- For a 300 g robot car that drives on tables and hard floors and often turns on the spot.
- Datum: the wheel's middle plane, on its axis.
- Outside diameter 43 mm, as the axle is 21.5 above the floor.
- Hub: rigid plastic, 27 diameter from -6.3 to +6.3, with a groove at the middle 1.2 deep, 7 wide at its floor and 7.8 at its mouth. No glue.
- Room: a circuit board's edge is 11 mm inward of the middle plane; 17 mm is free outward. The tyre should meet a wall before the hub does.
- Loads: 0.33 N of drive on a 10 degree ramp; 30 N from a pressing hand.
- Turning must pivot about a steady point under the wheel.
- 0 to 50 °C, indoors. Yearly need: 20,000.

Grip on smooth tables and a stretch over the hub both ask for soft rubber. I take natural rubber, pressed in a mould.

The bore is 0.7 mm smaller than the hub all along, so the tyre grips by about 2.7% stretch. An inner rib fills the hub's groove and stops it walking off sideways.

The tyre is 19 wide, so it stands 3.2 mm proud of the hub on each side and takes the knocks. It leaves 1.5 mm to the board. The tread is crowned by 0.8 mm, which keeps the contact near the middle plane when the car turns.

Eighteen S-shaped grooves, 3 wide and 1.3 deep at the middle, cross the tread. A 0.8 mm rib, 0.3 below the crown, joins the blocks. Four mould segments draw outward. A groove can lie 40 degrees off its segment's pull, so it leans 20 degrees toward it and its flanks slope 20 degrees. That frees it.

The model, in build123d:

```python
"""Tyre."""

import math
from build123d import *

WHEEL_D = 43
TYRE_W = 19
CROWN_DROP, SHOULDER_R = 0.8, 2.2
RECESS_D, HUB_D, HUB_W = 29.4, 27, 12.6
BEAD_D, BEAD_W, BEAD_FLANK = 24.6, 7, 0.4  # the tyre's inner rib and the hub's groove
TYRE_STRETCH = 0.7
GROOVES, GROOVE_W, GROOVE_DEPTH, GROOVE_FLANK, GROOVE_SWING, GROOVE_BOW = 18, 3, 1.3, 20, 0.3, 1
TREAD_RIB_W, TREAD_RIB_DEPTH = 0.8, 0.3


def seat_line(less=0):
    """Where tyre and hub meet, from the inner face to the outer, as (r, z)."""
    half = [(HUB_D / 2, HUB_W / 2), (HUB_D / 2, BEAD_W / 2 + BEAD_FLANK), (BEAD_D / 2, BEAD_W / 2)]
    return [(r - less, -z) for r, z in half] + [(r - less, z) for r, z in reversed(half)]


def tyre_bore_line():
    return [(RECESS_D / 2, -TYRE_W / 2), (RECESS_D / 2 - 0.1, -HUB_W / 2), *seat_line(TYRE_STRETCH / 2), (RECESS_D / 2 - 0.1, HUB_W / 2), (RECESS_D / 2, TYRE_W / 2)]


def tread_groove(depth):
    """One S-shaped groove, so far under the crown."""
    w, z = GROOVE_W / 2 - depth * math.tan(math.radians(GROOVE_FLANK)), TYRE_W / 2 + 0.5
    with BuildSketch(Plane.YZ.offset(-depth)) as groove:
        with BuildLine():
            for y in (w, -w):
                for side in (1, -1):
                    ThreePointArc((y, 0), (y + side * (GROOVE_BOW + GROOVE_SWING / 2), side * z / 2), (y + side * GROOVE_SWING, side * z))
            for side in (1, -1):
                Line((side * GROOVE_SWING - w, side * z), (side * GROOVE_SWING + w, side * z))
        make_face()
    return groove.sketch


r, z = WHEEL_D / 2, TYRE_W / 2
angles = [360 / GROOVES * k for k in range(GROOVES)]
with BuildPart() as groove:
    loft([tread_groove(-1), tread_groove(3.4)], ruled=True)
with BuildPart() as grooves:
    # each groove leans halfway toward the pull of its quarter of the mould
    with Locations(*[Rot(0, 0, a) * Pos(r, 0) * Rot(0, 0, (45 - (a + 45) % 90) / 2) for a in angles]):
        add(groove.part)
    with BuildSketch(Plane.XZ):
        with BuildLine():
            floor = ThreePointArc((r - GROOVE_DEPTH - 2 * CROWN_DROP, -z - 1), (r - GROOVE_DEPTH, 0), (r - GROOVE_DEPTH - 2 * CROWN_DROP, z + 1))
            Polyline(floor @ 1, (0, z + 1), (0, -z - 1), floor @ 0)
        make_face()
        Rectangle(r - TREAD_RIB_DEPTH, TREAD_RIB_W, align=(Align.MIN, Align.CENTER))
    revolve(axis=Axis.Z, mode=Mode.SUBTRACT)
with BuildPart() as tyre:
    with BuildSketch(Plane.XZ) as section:
        with BuildLine():
            crown = ThreePointArc((r - CROWN_DROP, -z), (r, 0), (r - CROWN_DROP, z))
            Polyline(crown @ 0, *tyre_bore_line(), crown @ 1)
        make_face()
        fillet(section.vertices().group_by(Axis.X)[-1], SHOULDER_R)
    revolve(axis=Axis.Z)
    add(grooves.part, mode=Mode.SUBTRACT)

result = tyre.part
```
